This shaft carries a belt's idler pulley at the far end of an axis. The pulley overhangs its bearings. Heights count from the mounting wall.

- Pulley: bore 6 mm, from 2 to 23.3 mm. The belt's middle is at 10 mm. An M3 set screw bears at 20.6 mm.
- Bearings: two, 6 by 15 by 5 mm, with inner rings at 23.8 to 28.8 mm and 33.3 to 38.3 mm.
- A 0.5 mm shim lies outside each ring.
- A cover closes the space at 55 mm.

The belt pulls with 120 N in one direction while the shaft turns at up to 500 rpm. Nothing may work loose along the axis, and the pulley must come off for service. Two per machine, 300 a year.

The belt pulls 16.3 mm outside the nearer bearing's middle: 120 N × 16.3 mm = 2 N m, or about 92 MPa in a 6 mm shaft. It reverses every turn, which 303 stainless bears, so the bores' 6 mm can stay.

An 8 mm shoulder, 4.5 mm long, stands between the bearings. Both rings are pressed up to it from their own ends, and it sets their spacing. I turn the shaft from both ends up to that shoulder and then grind it.

Only the two seats have the full 6 mm press fit. From there to both ends it is 0.02 mm thinner, so rings and pulley slide on freely.

A flat 0.5 mm deep runs under the pulley for its set screw, which would otherwise raise a burr and jam the bore. At the other end a groove for a 5 mm clip starts at 38.8 mm, right behind the shim. The shaft runs from 3 to 41 mm.

CAD program (CadQuery, mm):

```python
"""Idler shaft."""

import cadquery as cq

BEARING_W = 5
BEARING_FLANGE = (17, 1.2)
SHAFT_D = 6
SHIM_T = 0.5
FLAT = 0.5
STILT_H = 25
HOUSING_T = 12
HOUSING_TOP = STILT_H + HOUSING_T
INNER_HUB = STILT_H - BEARING_FLANGE[1] - SHIM_T
END_PLAY, SHOULDER_D, SHAFT_FIT = 0.1, 8, 0.02  # the shaft's shoulder holds the bearings that much further apart than the housing is thick
OUTER_HUB = HOUSING_TOP + END_PLAY + BEARING_FLANGE[1] + SHIM_T
BEARING_SEATS = [(INNER_HUB + SHIM_T, INNER_HUB + SHIM_T + BEARING_W), (OUTER_HUB - SHIM_T - BEARING_W, OUTER_HUB - SHIM_T)]
SHAFT_START, IDLER_END, SHAFT_CHAMFER = 3, 41, 0.5

CLIP_GROOVE = (5, 0.75)  # DIN 6799 size 5


def shaft_profile(end):
    """It is k5 only under the two bearings, which are pressed by their inner rings up to the shoulder between them."""
    r, c = (SHAFT_D - SHAFT_FIT) / 2, SHAFT_CHAMFER
    seats = [(SHAFT_D / 2, z) for seat in BEARING_SEATS for z in seat]
    middle = [(r, seats[0][1]), *seats[:2], (SHOULDER_D / 2, seats[1][1]), (SHOULDER_D / 2, seats[2][1]), *seats[2:], (r, seats[3][1])]
    notch = [(r, OUTER_HUB), (CLIP_GROOVE[0] / 2, OUTER_HUB), (CLIP_GROOVE[0] / 2, OUTER_HUB + CLIP_GROOVE[1]), (r, OUTER_HUB + CLIP_GROOVE[1])]
    return [(0, SHAFT_START), (r - c, SHAFT_START), (r, SHAFT_START + c), *middle, *notch, (r, end - c), (r - c, end), (0, end)]


profile = shaft_profile(IDLER_END)
flat = cq.Workplane("XY", origin=(SHAFT_D / 2 - FLAT, -SHAFT_D, SHAFT_START)).box(
    SHAFT_D / 2 + FLAT, 2 * SHAFT_D, INNER_HUB - SHAFT_START, centered=False
)

pin = cq.Workplane("XZ").polyline(profile).close().revolve(360, (0, 0, 0), (0, 1, 0)).cut(flat)

result = pin
```
